- Holds a gear on a motor or reducer shaft: one M6 screw in the shaft's end pulls it against the gear, and the gear against a shoulder.
- One size should serve four places in the robot. Three shafts are 19 mm across and one is 22 mm; the gear bores match them.
- The shaft ends 2 mm below the seat of this part in every place. The seat is the gear's end face or, where there is a recess, its floor.
- Two of the gears have a recess of 30 mm diameter for this part.
- The screw head is 10 mm across.
- It turns with the shaft, in grease, up to 5000 rpm.
- 3200 a year.

The largest bore and the smallest recess set the diameter. At 26 mm the washer overlaps the 22 mm bore by 2 mm and the 19 mm bores by 3.5 mm, except at their keyways, and it keeps 2 mm of air in the 30 mm recess. So one size fits all four places.

It bridges the bore with nothing under its middle, since the shaft ends 2 mm lower. A common thin washer would dish into that gap and lose the screw's pull. I make it 5 mm thick, in S355.

A plain disc with a 6.6 mm hole needs no turning: it is laser-cut from plate, tumbled to break its edges, and blackened.

The model, in FreeCAD:

```python
"""End washer."""

import FreeCAD as App
import Part
from FreeCAD import Vector

CLEAR = {3: 3.4, 4: 4.5, 5: 5.5, 6: 6.6, 8: 9, 10: 11, 12: 13.5, 16: 17.5}
WASHER_D = 26
THICK = 5

washer = Part.makeCylinder(WASHER_D / 2, THICK)
hole = Part.makeCylinder(CLEAR[6] / 2, THICK + 2, Vector(0, 0, -1))

result = washer.cut(hole)
Part.show(result)
```
